All supplies of a welding robot enter through one plate at the rear of its cast base.

- The base has a flat face round a window 172 wide and 190 high, with six M5 threads at ±94 mm across and at 0 and ±103 mm in height, from the window's middle. A 1 mm gasket lies between.
- Motor connector: flange 43 x 140, M4 screws at 32 x 130. Encoder connector: flange 43 x 113, M4 screws at 32 x 103. Both bodies pass through the plate.
- Welding socket: insulating bush of 44 mm outside, for a 24.5 mm hole, with a 4.2 mm peg 18.5 mm from its centre.
- A gas coupling and a grease drain, both M16; the drain sits low.
- An M6 earth stud with bare metal round it.
- Plugs are pulled by hand; dust and spatter outside.
- 200 a year.

Everything here is a hole in a flat sheet, so the plate is laser cut from S235 and then tapped. It is 4 mm thick: the connectors' M4 screws then find more than five turns of thread in the plate itself, and need no loose nuts.

At 208 x 228 mm it overlaps the window by 18 mm at the sides and 19 mm at top and bottom, enough for gasket and screws.

The two connectors stand upright side by side, 50 mm apart, which leaves 7 mm between their flanges. The round fittings form a column on the other side, 52 mm from the middle. The welding bush clears the nearest connector by 16.5 mm. The drain is lowest, 77 mm under the middle. A small hole beside the welding socket takes its peg, so the socket cannot turn when a plug is twisted in.

The plate is painted, but masked at the earth stud and under its own screws.

The model, in build123d:

```python
"""Connector plate, from the middle of its inner face. On the base its z points outward and its y down, so the drain at y = 77 is the lowest."""

import math
from functools import cache
from typing import NamedTuple
from build123d import *

DRAFT = 1.2
PITCH = {3: 0.5, 4: 0.7, 5: 0.8, 6: 1, 8: 1.25, 10: 1.5, 12: 1.75, 16: 2}
CLEAR = {3: 3.4, 4: 4.5, 5: 5.5, 6: 6.6, 8: 9, 10: 11, 12: 13.5, 16: 18}
BOX_X, BOX_Y, BOX_H = -356, 113, 250  # the connector box
DECK_Z = 155
X, Y, Z = Vector(1, 0, 0), Vector(0, 1, 0), Vector(0, 0, 1)
SIDES = (-1, 1)


def polar(r, angle):
    return r * math.cos(math.radians(angle)), r * math.sin(math.radians(angle))


def plane(origin, way):
    """The plane at origin that looks along way; its x is the product's x where it can be, else y."""
    way = Vector(way).normalized()
    return Plane(origin, x_dir=Y if abs(way.X) > 0.99 else X - way * way.X, z_dir=way)


def ring(centre, way, pcd, count, start=0):
    """Points on a bolt circle."""
    return [plane(centre, way).from_local_coords(polar(pcd / 2, start + 360 * k / count)) for k in range(count)]


def grid(centre, way, us, vs):
    return [plane(centre, way).from_local_coords((u, v)) for u in us for v in vs]


def moved(spots, by):
    return [Vector(spot) + by for spot in spots]


def contour(circles, inset=0.0):
    """The outline that runs anticlockwise round circles (u, v, r), as a belt does; a negative r is a hollow bend."""
    circles = [(u, v, r - inset) for u, v, r in circles]
    ways = [math.atan2(b[1] - a[1], b[0] - a[0]) - math.asin((b[2] - a[2]) / math.dist(a[:2], b[:2])) for a, b in zip(circles, circles[1:] + circles[:1])]
    touch = lambda c, way: (c[0] + c[2] * math.sin(way), c[1] - c[2] * math.cos(way))
    edges = []
    for k, c in enumerate(circles):
        turn = (ways[k] - ways[k - 1]) % math.tau - math.tau * (c[2] < 0)
        if c[2]:
            edges.append(Edge.make_three_point_arc(touch(c, ways[k - 1]), touch(c, ways[k - 1] + turn / 2), touch(c, ways[k])))
        edges.append(Edge.make_line(touch(c, ways[k]), touch(circles[(k + 1) % len(circles)], ways[k])))
    return Wire(edges)


def corners(u0, u1, v0, v1, r):
    """The circles of a rounded rectangle."""
    return [(u0 + r, v0 + r, r), (u1 - r, v0 + r, r), (u1 - r, v1 - r, r), (u0 + r, v1 - r, r)]


def slab(circles, low, high, parting=None, edge=(0, 0), inset=0.0, on=Plane.XZ):
    """A contour, or one circle, from low to high along on's normal (y, for Plane.XZ), drafted away from its parting and rounded at its two ends."""
    sign = -1 if on == Plane.XZ else 1
    levels = [low, high] if parting is None or not low < parting < high else [low, parting, high]
    wires = []
    for level in levels:
        less = inset + (0 if parting is None else abs(level - parting) * math.tan(math.radians(DRAFT)))
        wire = contour(circles, less) if len(circles) > 1 else Wire.make_circle(circles[0][2] - less).moved(Pos(*circles[0][:2]))
        wires.append(wire.moved(on.offset(sign * level).location))
    solid = Solid.make_loft(wires, ruled=True)
    for radius, end in zip(edge, (0, -1)):
        if radius:
            solid = solid.fillet(radius, solid.faces().sort_by(Axis(on.origin, on.z_dir * sign))[end].edges())
    return solid


def spun(profile, on=Plane.XY):
    """A closed profile of (r, z) or (r, z, corner radius), revolved about on's normal."""
    face = Face(Wire.make_polygon([(p[0], 0, p[1]) for p in profile]))
    for p in profile:
        if len(p) > 2:
            face = face.fillet_2d(p[2], [face.vertices().sort_by_distance((p[0], 0, p[1]))[0]])
    return Solid.revolve(face, 360, Axis.Z).moved(on.location)


class Cut(NamedTuple):
    """A machined feature at each of spots; way points out of the metal."""
    kind: str
    way: Vector
    spots: list
    size: object
    depth: float
    through: bool = False
    pitch: float = 0  # of a thread that is not coarse


def cut_of(kind):
    return lambda way, spots, size, depth, through=False: Cut(kind, Vector(way), [Vector(s) for s in (spots if isinstance(spots, list) else [spots])], size, depth, through)


pocket = cut_of("pocket")  # size (u, v, corner radius)
drilled = cut_of("drill")
tapped = cut_of("tap")  # ISO metric coarse; a blind one is drilled three pitches deeper
LEAD_IN, SINK = 0.5, 2.85
RING_LEAD, RING_LEAD_ANGLE = 1, 20  # ISO 3601-2: the mouth is wider than the free ring


def cutter(cut):
    """What a feature takes away, under the plane z = 0, or over it for a face."""
    if cut.kind == "face":
        return Solid.make_box(*cut.size, cut.depth).moved(Pos(-cut.size[0] / 2, -cut.size[1] / 2))
    if cut.kind == "pocket":
        u, v, r = cut.size
        return slab(corners(-u / 2, u / 2, -v / 2, v / 2, r), -cut.depth, 0, on=Plane.XY)
    if cut.kind == "keyseat":
        u, v = cut.size
        return slab([(0, side * (v - u) / 2, u / 2) for side in SIDES], -cut.depth, 0, on=Plane.XY)
    r, floor = cut.size / 2, -cut.depth
    bevel = {"seat": LEAD_IN, "sink": SINK}.get(cut.kind)
    mouth = [(r + bevel, 0), (r, -bevel)] if bevel else [(r, 0)]
    if cut.kind == "gland":
        mouth = [(r + RING_LEAD * math.tan(math.radians(RING_LEAD_ANGLE)), 0), (r, -RING_LEAD)]
    if cut.kind == "tap" and not cut.through:
        core, end = r - PITCH[cut.size] / 2, floor - 3 * PITCH[cut.size]
        return spun([(0, 0), *mouth, (r, floor), (core, floor), (core, end), (0, end)])
    return spun([(0, 0), *mouth, (r, floor), (0, floor)])


def machine(cuts):
    """Takes the features off the part that is being built, in the order given."""
    for cut in cuts.values():
        tool = cutter(cut)
        add([tool.moved(plane(spot, cut.way).location) for spot in cut.spots], mode=Mode.SUBTRACT, clean=False)


def bolt_holes(way, spots, screw, thickness):
    return drilled(way, spots, CLEAR[screw], thickness, True)


PANEL = Vector(-272, BOX_Y - 4, 125)  # middle of the battery panel's seat
PLATE = Vector(BOX_X, 0, BOX_H / 2)  # middle of the connector plate's seat
WELL_DRAINS = ring((0, 0, DECK_Z + 4), Z, 240, 4, 45)
SIDE_SCREWS = [Vector(x, -110, 176) for x in (-345, -255)]
BASE_HOLES = {
    "drains": drilled(Z, WELL_DRAINS, 6.6, 9, True),
    "plate screws": tapped(-X, grid(PLATE, -X, (-94, 94), (-103, 0, 103)), 5, 8.5),
    "panel screws": tapped(Y, grid(PANEL, Y, (-55, 55), (-65, 65)), 5, 8.5),
    "side screws": tapped(-Y, SIDE_SCREWS, 6, 10),
}


def flat(outline, thickness, cuts={}, edge=0):
    """A plate on z = 0; outline is corner points, or circles as for contour; edge is a chamfer round both faces."""
    with BuildPart() as piece:
        extrude(Face(contour([(*point, 0)[:3] for point in outline])), amount=thickness, dir=Z)
        if edge:
            chamfer(piece.faces().filter_by(Plane.XY).edges(), edge)
        machine(cuts)
    return piece.part


def block(u, v, r=2):
    return corners(-u / 2, u / 2, -v / 2, v / 2, r)


def local(cut, origin, z):
    """A feature's spots as they lie on the plate that covers it, at height z."""
    return [plane(origin, cut.way).to_local_coords(spot) + Z * z for spot in cut.spots]


PLATE_T = 4
CONNECTORS_AT = [Vector(y, 0, PLATE_T) for y in (8, 58)]  # motors and brakes; encoders
WELD_SOCKET_AT, GAS_SOCKET_AT = Vector(-52, 35, PLATE_T), Vector(-52, -35, PLATE_T)
EARTH_AT, DRAIN_AT = Vector(-52, -75, PLATE_T), Vector(-52, 77, PLATE_T)
CONNECTOR_PITCHES = {"Connector": (32, 130), "Encoder connector": (32, 103)}  # heavy-duty housings of size 24 and size 16
SOCKET_HOLE, PEG_HOLE, PEG_AT = 24.5, 4.5, 18.5  # for the insulating bush of a 13 mm pin welding socket, EN 60974-12, and its peg against turning
PLATE_OUTLINE = block(208, 228, 6)


def weld_socket_holes(spots):
    return {"weld sockets": drilled(Z, spots, SOCKET_HOLE, PLATE_T, True), "pegs": drilled(Z, moved(spots, X * PEG_AT), PEG_HOLE, PLATE_T, True)}


CONNECTOR_PLATE_CUTS = {
    "screws": bolt_holes(Z, local(BASE_HOLES["plate screws"], PLATE, PLATE_T), 5, PLATE_T),
    **{f"{name} opening": pocket(Z, at, (35, pitch[1] - 18, 3), PLATE_T, True) for at, (name, pitch) in zip(CONNECTORS_AT, CONNECTOR_PITCHES.items())},
    "connector screws": tapped(Z, [s for at, pitch in zip(CONNECTORS_AT, CONNECTOR_PITCHES.values()) for s in grid(at, Z, *[(-p / 2, p / 2) for p in pitch])], 4, PLATE_T, True),
    **weld_socket_holes([WELD_SOCKET_AT]),
    "gas and drain sockets": drilled(Z, [GAS_SOCKET_AT, DRAIN_AT], 16.5, PLATE_T, True),
    "earth stud": bolt_holes(Z, EARTH_AT, 6, PLATE_T),  # the coat is masked round it, and under the plate's screws
}


@cache
def make_connector_plate():
    return flat(PLATE_OUTLINE, PLATE_T, CONNECTOR_PLATE_CUTS)


result = make_connector_plate()
```
